This is one of four parallel main contacts in each pole of a 630 A breaker, so it carries about 158 A, and 3.75 kA for one second in a fault. It rocks a few degrees on a 6 mm pin, which is the datum. A contact tip 8 mm wide, 10 mm high and 3 mm thick is brazed on its front, centred 45 mm above the pin, and has to meet the fixed contact 10 mm in front of the pin's axis. A spring presses on its back 27 mm above the pin with 80 N. A flexible braid, 7.6 x 10 mm, is welded on below the pin. When the contacts part, the spring tips the finger forward until the back of its heel, 23 mm below the pin, meets a stop. Neighbours sit at 8.1 mm pitch, and each must find its own seat. 3,600 a year.

Each contact must bed by itself, so the 8.1 mm pitch gives 8 mm copper plate with 0.1 mm between neighbours. Rolled plate can come 0.1 mm too thick, which would close that gap and jam the contacts. So the plate must measure 8.0 mm at most, and burrs, braze and weld are dressed flush with its sides. The profile is a straight bar, 14 mm deep and 76 mm long, laser cut. Its front face lies 7 mm ahead of the pin, and the 3 mm tip makes up the 10.

The eye is 6.3 mm on a 6 mm pin; that looseness lets the tip settle flat. The eye is also the narrowest copper, since current comes in at the heel, 23 mm below, and passes it: (14 − 6.3) × 8 = 62 mm². That is 2.6 A/mm² in service. In the fault it is 61 A/mm², which heats the copper by about 20 K in a second.

The spring's 80 N at 27 mm becomes 80 × 27 / 45 = 48 N at the tip. The top front corner is cut off at a slant.

CAD program (OpenSCAD, mm):

```openscad
// Contact finger, about its pivot. It lies on its side: x points toward the fixed contact, y up, and z along the pin.
// If arcing is true, the program draws the pole's arcing finger instead, which is longer, leans toward its fixed tip, and ends in a horn.

$fn = 96;

FINGER_T = 8;
MAIN_TIP = 45;
ARCING_TIP = 60;
ARCING_LEAD = 2.2;
FINGER_EYE = 6.3;  // loose on the pin, so that each finger beds on the fixed tip by itself

arcing = false;

// A lever's point, once the lever is turned by angle about its pivot.
function turned(point, angle) = [
    point.x * cos(angle) - point.y * sin(angle),
    point.x * sin(angle) + point.y * cos(angle)
];

horn = [
    for (p = [[7, -6], [7, 5], [9, 7], [9, 9], [-2, 20]])
        turned([p.x, ARCING_TIP + p.y], -ARCING_LEAD),
    [-7, ARCING_TIP + 20]
];

main_end = [[7, MAIN_TIP + 5], [3, MAIN_TIP + 8], [-7, MAIN_TIP + 8]];

module finger() {
    linear_extrude(height = FINGER_T, center = true)
        difference() {
            polygon(concat([[-7, -23], [7, -23]], arcing ? concat([[7, 10]], horn) : main_end));
            circle(d = FINGER_EYE);
        }
}

finger();
```
